This block joins a subsea arm's yaw joint to its hand. Origin: on the yaw axis (z), midway in the fork; x toward the hand.

- Fork: faces 100 mm apart, with a 25 mm stub pin, 14 mm long, from each. Bushes are 32 mm outside, 14 mm long, with 1.5 mm flanges, and bear 140 MPa.
- Yaw cylinder: comes from behind; its eye, 28 mm wide, has a 16 mm pin, 90 mm long with 1 mm chamfers, at y = 35 and pushes with 47 kN. Swing ±60°.
- Hand housing: 146 mm round, back face at x = 131, M8 threads at y = ±58, z = ±20.
- Roll motor: 80 mm round, 52 mm long, behind that face. In its back: M8 at y = ±25, 10 mm pins at z = ±25. Five 10 mm oil pipes leave toward −y, 9 to 43 mm behind the face, at z = ±7.

The hand holds 181 kg, 463 mm out, and rolls with 240 N m. Sea water; six a year.

Motor seat, hinge and lever go into one piece, so no joint lies between them. It is milled from a block of 6061-T6, with both bush seats bored in line.

The front is a round body, 146 mm in diameter and 66 mm long: a pocket of 80.2 × 52 mm for the motor and a 14 mm floor for its screws and pins. Five 11 mm holes let the oil pipes out.

Behind it a tongue, 96 mm thick, leaves 1 mm of play in the fork after the bush flanges. A 30 mm slot splits it into two ears of 33 mm and takes the cylinder's eye. The lever pin ends 3 mm inside their outer faces and bears on 29 mm of each, with 23,600 / (16 × 29) = 51 MPa. The motor's screws also go in through this slot.

The payload's 0.82 kN m over 82 mm gives 10 kN on a bush. With half the cylinder's force that is 34 kN at most, or 34,000 / (25 × 12) = 113 MPa.

The housing's screws lie at y = ±58, just clear of the tongue.

The part in OpenSCAD (millimetres):

```openscad
// Port wrist block.

$fn = 96;
eps = 0.01;

// x toward the hand, y toward the lever pin, z along the yaw axis
m8_hole = 9;
m8_head = 13;
press_fit = 0.02;
bush_d = 32;
stand_pipe_d = 10;
wrist_block_l = 66;
wrist_motor_d = 80;
wrist_motor_l = 52;
wrist_motor_screw = 25;
motor_dowel_d = 10;
motor_ports = [[7, -43], [7, -26], [-7, -34.5], [-7, -17.5], [7, -9]]; // two for the roll, two for the jaw; drain oil with the resolver's lead
port_block_x = 65;
port_fore_w = 96;
yaw_lever = 35;
yaw_pin_d = 16;
port_wrist_d = 146;
port_wrist_screws = [for (x = [-20, 20], y = [-58, 58]) [x, y]];

half = port_fore_w / 2;
face_x = port_block_x + wrist_block_l;

// The lower corner of the fork, rounded between its flat and the tangent to the yaw boss
yaw_boss_r = 28;
corner = [30, -36];
corner_r = 11;
corner_turn = -atan2(corner.y, corner.x) - asin(yaw_boss_r / norm(corner));

module plan() {
    hull() {
        translate([port_block_x, corner.y]) square([eps, 50 - corner.y]);
        translate([0, yaw_lever]) circle(15);
        circle(yaw_boss_r);
        translate([corner.x + corner_r * tan(corner_turn / 2), corner.y + corner_r])
            circle(corner_r);
    }
}

module fork() {
    difference() {
        translate([0, 0, -half]) linear_extrude(port_fore_w) plan();
        translate([-40, -port_wrist_d, -15])
            cube([port_block_x + 40 + 1, 2 * port_wrist_d, 30]);
    }
}

// Widens the mouth of a bore in a face at z = 0 that looks up
module lead_in(d, size = 0.6) {
    translate([0, 0, -size - eps])
        cylinder(r1 = d / 2 - eps, r2 = d / 2 + size + eps, h = size + 2 * eps);
}

// An M8 screw's way up through a wall from z = 0, with a seat for its head
module counterbore(depth, seat) {
    translate([0, 0, -eps]) {
        cylinder(d = m8_hole, h = depth + 2 * eps);
        cylinder(d = m8_head + 1, h = seat + eps);
    }
}

module bush_bore() {
    cylinder(d = bush_d, h = port_fore_w + 2, center = true);
    for (s = [0, 1]) mirror([0, 0, s])
        translate([0, 0, half]) lead_in(bush_d);
}

// In a wrist block along x: the roll motor's pocket, its dowels, screws and oil ways, and the four screws of the housing.
module motor_room() {
    translate([face_x, 0, 0]) rotate([0, 90, 0]) {
        translate([0, 0, -wrist_motor_l])
            cylinder(d = wrist_motor_d + 0.2, h = wrist_motor_l + 1, $fn = 240);
        lead_in(wrist_motor_d + 0.2, $fn = 240);
    }

    for (y = [-wrist_motor_screw, wrist_motor_screw])
        translate([port_block_x, y, 0]) rotate([0, 90, 0])
            counterbore(wrist_block_l - wrist_motor_l, 8);

    for (p = port_wrist_screws)
        translate([port_block_x, p.y, p.x]) rotate([0, 90, 0])
            counterbore(wrist_block_l, 10);

    for (z = [-wrist_motor_screw, wrist_motor_screw])
        translate([port_block_x, 0, z]) rotate([0, 90, 0])
            cylinder(d = motor_dowel_d - press_fit, h = wrist_block_l - wrist_motor_l + eps);

    for (p = motor_ports)
        translate([face_x + p.y, -port_wrist_d / 2 - 1, -p.x]) rotate([-90, 0, 0])
            cylinder(d = stand_pipe_d + 1, h = port_wrist_d / 2 + 1);
}

difference() {
    union() {
        translate([port_block_x, 0, 0]) rotate([0, 90, 0])
            cylinder(d = port_wrist_d, h = wrist_block_l, $fn = 240);
        fork();
    }
    bush_bore();
    translate([0, yaw_lever, 0])
        cylinder(d = yaw_pin_d - press_fit, h = port_fore_w + 2, center = true);
    motor_room();
}
```
